One sits on each end of a motor's stator stack and carries the end turns of twelve coils.

- Datum: stack face and motor axis. Bore 30.5, outside 56, twelve teeth 3.8 wide at 30°, shoes' backs at radius 16.2, slot floors at 25.4.
- 0.25 film stands 1 out of the slots along each tooth.
- Coils of 0.8 wire build up 3.5 over whatever they lie on, between those two radii, and pull inward and outward while wound.
- Three 1.2 holes at radius 26.2, at 0°, 120° and 240°, are free for locating.
- At one end an earth pin, 1.25 thick, stands at radius 26.2, at 150°.
- A flat circuit board rests on top, up to 6 above the stack.
- The rotor, 29.8 across, passes through.
- Winding at 110 °C, soldering close by. 40,000 a year.

Twelve bridges joined by a thin outer ring do the job in one moulding. Each bridge is 3.7 wide, so the film laps its sides, and 1.6 high with R0.6 edges that spare the enamel.

Walls at both ends of a bridge hold the coil: 0.9 thick inside and 1.0 outside, with faces at 16.2 and 25.4. They rise 5.3, because 1.6 of bridge and 3.5 of wire make 5.1. The board then rests on the walls and not on the copper. The inner walls start at radius 15.3, just outside the bore.

Three 1.05 pegs fit the 1.2 holes, and a 1.6 gap clears the earth pin. The pegs match when the part is turned over, so one tool serves both ends. Everything but the pegs rises from the flat face, which is the parting. Glass-filled PBT stays stiff at 110 °C.

The model, in CadQuery:

```python
"""End insulator."""

import math
import cadquery as cq

TEETH = 12
TOOTH_W = 3.8
SHOE_BACK, SLOT_FLOOR, SLOT_END = 16.2, 25.4, 26  # shoe and floor lie square to their tooth; the end lies square to the slot
PEGS = 3
PEG_R = 26.2
PEG_D = 1.05
PEG_L = 2
EARTH_TOOTH = 5
EARTH_GAP = 1.6
INSULATOR_T, INSULATOR_OD, INSULATOR_RIM_H, BRIDGE_R, BRIDGE_PLAY = 1.6, 53.8, 1.8, 0.6, 0.1
GUIDE_H, INNER_GUIDE_T, INNER_GUIDE_W, OUTER_GUIDE_T, OUTER_GUIDE_W = 5.3, 0.9, 6, 1, 8
MOULD_DRAFT = 1


def tan(degrees):
    return math.tan(math.radians(degrees))


def polar(radius, degrees):
    return radius * math.cos(math.radians(degrees)), radius * math.sin(math.radians(degrees))


PEG_HOLES = [polar(PEG_R, k * 360 / PEGS) for k in range(PEGS)]


def make_end_insulator():
    """A ring with a rounded bridge over each tooth, two guide walls for each coil, pegs that enter the stack, and a gap for the earth pin."""
    foot = (TOOTH_W - BRIDGE_PLAY) / 2
    half, start = foot - INSULATOR_T * tan(MOULD_DRAFT), SHOE_BACK - INNER_GUIDE_T / 2
    end = SLOT_FLOOR + OUTER_GUIDE_T / 2
    tooth = (
        cq.Workplane("YZ", origin=(start, 0, 0))
        .polyline([(-foot, 0), (foot, 0), (half, INSULATOR_T), (-half, INSULATOR_T)])
        .close()
        .extrude(end - start)
        .edges("|X and >Z")
        .fillet(BRIDGE_R)
    )
    for middle, thick, width in ((start, INNER_GUIDE_T, INNER_GUIDE_W), (end, OUTER_GUIDE_T, OUTER_GUIDE_W)):
        guide = cq.Workplane("XY").center(middle, 0).rect(thick, width).extrude(GUIDE_H, taper=MOULD_DRAFT / 2)
        tooth = tooth.union(guide)

    bore = cq.Workplane("XY").circle(SLOT_END + BRIDGE_PLAY / 2).extrude(INSULATOR_RIM_H, taper=-MOULD_DRAFT / 2)
    insulator = cq.Workplane("XY").circle(INSULATOR_OD / 2).extrude(INSULATOR_RIM_H, taper=MOULD_DRAFT / 2).cut(bore)
    for k in range(TEETH):
        insulator = insulator.union(tooth.rotate((0, 0, 0), (0, 0, 1), k * 360 / TEETH))

    pegs = cq.Workplane("XY").pushPoints(PEG_HOLES).circle(PEG_D / 2).extrude(-PEG_L, taper=MOULD_DRAFT)
    earth_gap = (
        cq.Workplane("XY")
        .center(SLOT_FLOOR - BRIDGE_PLAY + EARTH_GAP, 0)
        .rect(2 * EARTH_GAP, EARTH_GAP)
        .extrude(GUIDE_H, taper=-MOULD_DRAFT / 2)
        .rotate((0, 0, 0), (0, 0, 1), EARTH_TOOTH * 360 / TEETH)
    )
    return insulator.union(pegs).cut(earth_gap)


result = make_end_insulator()
```
